The lid on a robot's head turns on hidden pins inside the head. Two of these arms join it to the pins, reaching round the edge of the opening.

Datum: the pin's axis, lid shut; x to the rear, y up.
- Pin 5 mm, in a fork with a gap of 6.8 mm; the fork leaves a radius of 7.6 round the pin.
- Disc springs of 10 mm outside diameter, under the pin's head, press the arm against one cheek of the fork with about 55 N.
- The rim of the opening is a plate that begins at x = −37.3 and runs rearward, between y = 23 and 29.
- The lid's rib takes M5 bolts at (−142, 21) and (−72, 21). The lid must be adjustable by a little in x and y.
- The lid opens by 110 degrees and then rests on a fixed edge at (−36.5, 18).
- Someone leans on the open lid: 50 N, 417 mm from the pin, shared by two arms.
- Handled by staff, never oiled.
- 200 a year.

The arm has to go down, round the rim and up again, and stay stiff in its own plane. A flat profile does this with no bends: 6 mm stainless 304, laser-cut. It needs no coating that would wear off in the fork, where the disc springs take up its 0.8 mm of play.

From an eye of 7 mm radius with a 5.2 mm hole, the arm points straight down, then follows an arc whose hollow has a radius of 50. The rim's farthest corner is √(37.3² + 29²) = 47.2 mm from the pin, so it passes through the hollow with 2.8 mm to spare. The tail starts outside that hollow too.

The arm's direction is set so that its flank meets the fixed edge after exactly 110°. There 50 N × 417 mm / 2 = 10.4 N m bends a section of 10 x 6 mm: 104 MPa, about half the yield.

The tail is 16 mm wide, to keep metal round its 6.6 mm holes. These let the lid be set by 0.8 mm each way on its bolts.

CAD program (build123d, mm):

```python
"""Lid gooseneck. Drawn with x to the rear and y up."""

import math
from build123d import *

RING_T = 6  # the plate that forms the opening's rim
HEAD_Z = 998
CROWN_H = 191
CROWN_BORE_R = 180
CROWN_Z = HEAD_Z + CROWN_H
NECK_W = 10
TAIL_W = 16
GOOSE_T = 6
EYELET_R = 7
BOLT_HOLE = 6.6
STOP_T = 5
PIN_HOLE = 5.2
LID_PIVOT_Y, LID_PIVOT_Z, LID_HINGE_X, LID_NECK_R, LID_SWING = 212, 1160, 40, 50, 110
LID_BOLT_Y = (70, 140)
LID_BOLT_Z = 1181


def sin(degrees):
    return math.sin(math.radians(degrees))


def cos(degrees):
    return math.cos(math.radians(degrees))


def polar(r, degrees):
    return Vector(r * cos(degrees), r * sin(degrees))


LID_PIVOT = Vector(LID_PIVOT_Y, LID_PIVOT_Z)  # y, z
LID_BOLTS = [Vector(y, LID_BOLT_Z) for y in LID_BOLT_Y]
LID_STOP = Vector(math.sqrt(CROWN_BORE_R**2 - LID_HINGE_X**2), CROWN_Z - RING_T - STOP_T)


def stop_angle(edge, swing):
    """Where a gooseneck's arm points when its flank has swung onto that edge."""
    return math.degrees(math.atan2(edge.Y, edge.X) - math.copysign(math.asin(NECK_W / 2 / edge.length), swing))


def gooseneck(radius, arm, end, tail, holes):
    """An arm from the pin, an arc round the opening's edge, and a tail that carries the bolts."""
    arc = Edge.make_three_point_arc(*(polar(radius, a) for a in (arm, (arm + end) / 2, end)))
    with BuildPart() as neck:
        with BuildSketch():
            Circle(EYELET_R)
            SlotCenterPoint(polar(radius / 2, arm), polar(radius, arm), NECK_W)
            SlotArc(arc, NECK_W)
            SlotArc(tail, TAIL_W)
            Circle(PIN_HOLE / 2, mode=Mode.SUBTRACT)
            with Locations(*holes):
                Circle(BOLT_HOLE / 2, mode=Mode.SUBTRACT)
        extrude(amount=GOOSE_T / 2, both=True)
    return neck.part


radius = LID_NECK_R + NECK_W / 2
root = LID_NECK_R + TAIL_W / 2  # the tail's end stays outside the arc's hollow, through which the opening's rim passes
end = 180 - math.degrees(math.asin((LID_BOLT_Z - LID_PIVOT_Z) / root))
holes = [p - LID_PIVOT for p in LID_BOLTS]
arm = stop_angle(LID_STOP - LID_PIVOT, -LID_SWING) + LID_SWING

result = gooseneck(radius, arm % 360, end, Edge.make_line(polar(root, end), holes[0]), holes)
```
